Front and top cover for the optics of a bench plate reader. Positions are x from the centre line, y rearwards from the hood's lower front edge (z 185), z from the bench.

1. Side panels close both ends. Their inner faces lean inwards by 13°, from x ±241.3 at the lower front edge, above a crease that rises 4° towards the rear.
2. Two loading lids, pivoted at y -6.5, z 192, must rest against the front when open, past upright.
3. A photon counter, 34 mm across, reaches z 359.8 at x 4, y 130.
4. The lamp is changed through a clear opening of 146 x 100 mm centred at x -18, y 323. A hatch shuts over it; its front has a finger gap 120 mm wide and 6 mm high, which must not admit light or splashes.
5. Hatch hinge: M3 screws at y 388, x -69.7, -51.7, 15.7 and 33.7.
6. Rear panel: y 398.8, M4 at x -101, -18 and 101, z 354. The hood's M4 earth stud sits in the same face, at x 130, z 354.
7. 400 a year; forming tools are ruled out at this size.

One sheet of 1.2 mm DC01 steel makes the front, the shoulder and the top. It is laser cut and folded, and the shoulder is rolled to a 30 mm outer radius. The ends are left open for welding to the side panels: a single folded blank could not close the corner between a leaning side and a round shoulder. Powder coating follows the welding.

The front leans back 17.5°, which lets the lids pass upright before they touch it. The top's underside is at z 363.8, 4 mm above the photon counter.

A collar folded up round the lamp opening stands 7 mm high, so it covers the hatch's 6 mm finger gap from behind. Its four tabs are cut from the metal inside the opening. Each stops 9.5 mm short of the corners, because tabs that ran to the corners would overlap in the flat sheet. Tabs alone would leave the corners open from 6.2 mm beyond each end of the finger gap, and splashes and slanting light could pass round the front tab into the lamp opening. So an angle of 1.2 mm sheet, 8.6 x 8.6 mm and 7 mm high, closes each corner. It stands on a strip of the top, 2.1 mm wide, that is left in the corner and slit from the tabs. It is welded to the strip and to the ends of the tabs, and the weld closes the slits. The angles stand 0.6 mm further out than the tabs, which keeps their 1.5 mm inner radius clear of the 146 x 100 mm opening.

A lip folded down at the back takes clinch nuts for the rear panel and the earth stud, round which the steel is masked from the powder.

The model, in OpenSCAD:

```openscad
// Hood.

$fn = 96;

T = 1.2;  // covers: thickness
R = 1.5;  // covers: inner bend radius
BEND = T + R;
CLEAR_3 = 3.4;
CLINCH_HOLE = 5.4;
STUD_HOLE = 4;
HALF = 242.5;
BACK = 400;
KINK = 185;
TOP = 365;
LEAN = 13;      // hood sides
RAKE = 17.5;    // hood front
SLOPE = 4;      // rise of the side panels' crease towards the rear
SHOULDER = 30;  // radius of the hood's shoulder
REAR = BACK - T;
HATCH_X = -18;
HINGE_Y = 388;
BLOCK_L = 32;
SLEEVE_L = 53;
OPENING = [146, 100];
OPENING_Y = 323;
COLLAR = 7;
REAR_KINK = KINK + BACK * tan(SLOPE);
BLOCKS = [for (s = [-1, 1]) HATCH_X + s * (SLEEVE_L + BLOCK_L + 0.4) / 2];
BLOCK_HOLES = [-9, 9];
EARTH_STUD = [130, 354];
TOP_BOLTS = [[-101, 354], [101, 354]];
VENT_BOLT = [HATCH_X, 354];

setback = SHOULDER * tan(45 - RAKE / 2);
shoulder_y = (TOP - KINK) * tan(RAKE) + setback;
lip = HALF - (TOP - REAR_KINK) * tan(LEAN) - 26;
lip_leg = 16;
opening = [OPENING[0] + 2 * BEND, OPENING[1] + 2 * BEND];
corner = COLLAR + 2.5;  // from the opening's corners to the collar's tabs
eps = 0.01;

function arc(c, r, from, to) =
    let (n = ceil($fn * abs(to - from) / 360))
    [for (i = [0 : n]) let (a = from + (to - from) * i / n) c + r * [cos(a), sin(a)]];

// Extrudes a YZ profile along x, centred.
module along_x(length) {
    rotate([90, 0, 90])
        linear_extrude(length, center = true)
            children();
}

// Front, shoulder and top in one sheet.
module sheet() {
    c = [shoulder_y, TOP - SHOULDER];
    along_x(2 * HALF)
        polygon(concat(
            [[0, KINK]],
            arc(c, SHOULDER, 180 - RAKE, 90),
            [[REAR - BEND, TOP], [REAR - BEND, TOP - T]],
            arc(c, SHOULDER - T, 90, 180 - RAKE),
            [[T * cos(RAKE), KINK - T * sin(RAKE)]]
        ));
}

// Everything beyond the inside of the right side face.
module beyond_side() {
    translate([HALF, 0, KINK])
        rotate([SLOPE, 0, 0])
            rotate([0, -LEAN, 0])
                translate([-T, -100, -100])
                    cube([150, BACK + 200, 400]);
}

module rear_flange() {
    c = [REAR - BEND, TOP - BEND];
    along_x(2 * lip)
        polygon(concat(
            [[REAR - BEND - eps, TOP]],
            arc(c, BEND, 90, 0),
            [[REAR, TOP - BEND - lip_leg], [REAR - T, TOP - BEND - lip_leg]],
            arc(c, R, 0, 90),
            [[REAR - BEND - eps, TOP - T]]
        ));
}

// One side of the collar; its bend starts at y = 0 and rises towards +y.
module collar_side(length) {
    along_x(length)
        polygon(concat(
            [[-eps, 0]],
            arc([0, R], R, -90, 0),
            [[R, COLLAR], [BEND, COLLAR]],
            arc([0, R], BEND, 0, -90),
            [[-eps, -T]]
        ));
}

// One corner of the collar, from the cut corner towards +x and +y:
// a strip of the top and the angle welded on it.
module collar_corner() {
    c = [1, 1] * (BEND + R - T / 2);  // further out than the tabs, so that the fold clears the opening
    end = corner + eps;
    inner = concat([[end, c[1] - R]], arc(c, R, 270, 180), [[c[0] - R, end]]);
    translate([0, 0, -T]) {
        linear_extrude(T)
            polygon(concat(inner, [[-eps, end], [-eps, -eps], [end, -eps]]));
        linear_extrude(T + COLLAR)
            polygon(concat(inner, [[c[0] - BEND, end]], arc(c, BEND, 180, 270), [[end, c[1] - BEND]]));
    }
}

// the collar under the hatch
module collar() {
    translate([HATCH_X, OPENING_Y, TOP])
        for (k = [0 : 3])
            rotate([0, 0, 90 * k])
                translate([0, -opening[(k + 1) % 2] / 2, 0]) {
                    collar_side(opening[k % 2] - 2 * corner);
                    translate([-opening[k % 2] / 2, 0, 0])
                        collar_corner();
                }
}

module rear_hole(p, d) {
    translate([p[0], REAR, p[1]])
        rotate([90, 0, 0])
            cylinder(d = d, h = 4, center = true);
}

module hood() {
    difference() {
        union() {
            difference() {
                sheet();
                beyond_side();
                mirror([1, 0, 0]) beyond_side();
                translate([HATCH_X, OPENING_Y, TOP - T / 2])
                    cube([opening[0], opening[1], T + 2], center = true);
            }
            rear_flange();
            collar();
        }
        for (x = BLOCKS, dx = BLOCK_HOLES)
            translate([x + dx, HINGE_Y, TOP - T / 2])
                cylinder(d = CLEAR_3, h = T + 2, center = true);
        for (p = concat(TOP_BOLTS, [VENT_BOLT]))
            rear_hole(p, CLINCH_HOLE);
        rear_hole(EARTH_STUD, STUD_HOLE);
    }
}

hood();
```
